Rain must stay out of a drone's battery socket with the battery in place, and water off the deck must stay out while it is away charging. The socket lies under a window in a flat aluminium deck.

- Window: 17 by 41 mm, corner radius 3.5, its centre 21 mm from the deck's edge.
- Battery in: a flat plate on the battery stops 1.0 mm above the deck. Rails set that height, so the seal must not hold the battery up. The plate reaches at least 14 mm past the window on every side except toward the deck's middle, where it reaches 13.5 mm.
- The plug, 14 by 38 mm, comes down through the window and may float 0.9 mm each way.
- Battery out: water running over the deck must not drain into the window. Rain that falls straight in leaves through a 4 mm drain in the socket, which is touch-proof.
- 400 a year; replaced when worn.

One soft frame does both jobs. It is 1.5 mm thick, so the battery's plate squeezes it by a third to 1.0 mm, and with the battery away it stands as a kerb round the window. Foam closes that far under little force, which a solid rubber sheet of the same thickness would not, and the battery still comes to rest on its rails. The foam's cells must be closed, or it would soak up water and let it through. The kerb holds back only water on the deck; rain that falls straight into the open window is left to the socket's drain.

The opening repeats the deck's 17 by 41 mm. That leaves 1.5 mm round the plug, more than its 0.9 mm of float, so the plug doesn't drag on the foam. The frame is 6 mm wide all round, 29 by 53 mm outside. This gives the glue some area and stays inside both the deck's edge and the battery's plate. It is a flat shape, die-cut from sheet and bonded to the deck, so a worn one is peeled off and replaced.

The model, in build123d:

```python
"""Socket gasket. A kerb round the socket's window, and a seal under the battery's plate.

The origin is the window's centre, on top of the deck; x points to the deck's edge, z up.
"""

from build123d import *

GASKET_T = 1.5
PAD_R = 3
PLUG = (14, 38, 23)


def soft_pad(size, holes=(), radius=PAD_R):
    with BuildPart() as pad:
        with BuildSketch():
            RectangleRounded(*size[:2], radius)
            for at, d in holes:
                with Locations(at):
                    Circle(d / 2, mode=Mode.SUBTRACT)
        extrude(amount=size[2])
    return pad.part


DECK_WINDOW = (PLUG[0] + 3, PLUG[1] + 3, 3.5)  # over each battery socket
SOCKET_GASKET = (DECK_WINDOW[0] + 12, DECK_WINDOW[1] + 12, GASKET_T)

with BuildPart() as gasket:
    add(soft_pad(SOCKET_GASKET))
    with BuildSketch():
        RectangleRounded(*DECK_WINDOW)
    extrude(amount=GASKET_T, mode=Mode.SUBTRACT)

result = gasket.part
```
